In a busbar cutter a moving blade punches a strip of bar down between two of these blades. Sizes are from the cutting edge at the top, the centreline and the moving blade's mid-plane.

- Cuts copper to 10 mm, aluminium to 12 mm and mild steel to 6 mm, up to 150 mm wide.
- The moving blade is 9 mm thick; leave 0.5 mm between it and the edge.
- Seat: a rebate in the frame, 155 mm wide and 18 mm high, open at the top, with 5.5 mm radii in its lower corners. Its floor lies 6.1 to 12.5 mm from the mid-plane.
- Three M6 screws come through the back at x 0 and ±55, 9 mm below the edge, and stand 6.9 mm out of it.
- A fitter lifts the blade out through the window above, 155 × 20 mm.
- Load: 98 kN down on each blade.
- 1,200 a year.

D2 is chosen because the edge must stay sharp against steel bar. The blank is laser-cut with stock and tapped while soft. It is then hardened, and ground on seat, top and bevel.

Thickness follows from the seat: 12.5 mm less half the moving blade and the gap, 4.5 + 0.5 mm, leaves 7.5 mm. At 154.4 × 18 mm the blade fills the rebate's height and still passes through the 20 mm window.

The cutting face leans back 2° below the edge, 0.6 mm at the bottom, so the strip is free once it is sheared. At the screws 7.2 mm of thickness is left, and the 6.9 mm screw ends stay inside the face.

The lower corners have a 6.5 mm radius, larger than the rebate's 5.5 mm, so the blade rests on its flat bottom. Spread evenly over the rebate's floor, the load is 98,000 N / (141 × 6.4 mm) = 109 MPa. It comes down near the cutting edge, though, 5 mm from the mid-plane, and the floor starts only at 6.1 mm, so the floor's inner rim bears more than this. At worst the load tips the blade toward the moving blade with 98,000 N × 1.1 mm = 108 N·m. The three screws, 9 mm above the floor, hold it back with 108,000 / (3 × 9) = 4,000 N each, which an M6 screw bears.

The part in build123d (millimetres):

```python
"""Fixed blade. Screwed from the back, through the frame, and low enough to lift out through the window.

Y is 0 at the cutting edge; Z runs from the blade's back, 12.5 mm from the mid-plane, toward the moving blade.
"""

from build123d import *

WINDOW_W = 155
BLADE_W = WINDOW_W - 0.6
DIE_H = 18
DIE_T = 7.5
DIE_CORNER = 6.5
DIE_BEVEL = 2
DIE_PITCH = 55
DIE_SCREWS = (-DIE_PITCH, 0, DIE_PITCH)


def symmetric(half):
    return half + [(-x, *rest) for x, *rest in reversed(half) if x]


def outline(corners):
    """A polygon, rounded at the corners that give a radius."""
    with BuildSketch() as sketch:
        with BuildLine():
            Polyline([corner[:2] for corner in corners], close=True)
        make_face()
        for x, y, radius in (corner for corner in corners if len(corner) == 3):
            fillet(sketch.vertices().sort_by_distance((x, y, 0))[0], radius)
    face = sketch.face()
    return face if face.normal_at().Z > 0 else -face


DIE_HALF = [(BLADE_W / 2, -DIE_H, DIE_CORNER), (BLADE_W / 2, 0)]

with BuildPart() as part:
    extrude(outline(symmetric(DIE_HALF)), DIE_T)
    with Locations([(x, -DIE_H / 2) for x in DIE_SCREWS]):
        Hole(6 / 2)  # M6
    split(bisect_by=Plane(Pos(0, 0, DIE_T) * Rot(DIE_BEVEL, 0, 0)), keep=Keep.BOTTOM)  # clearance bevel under the edge

result = part.part
```
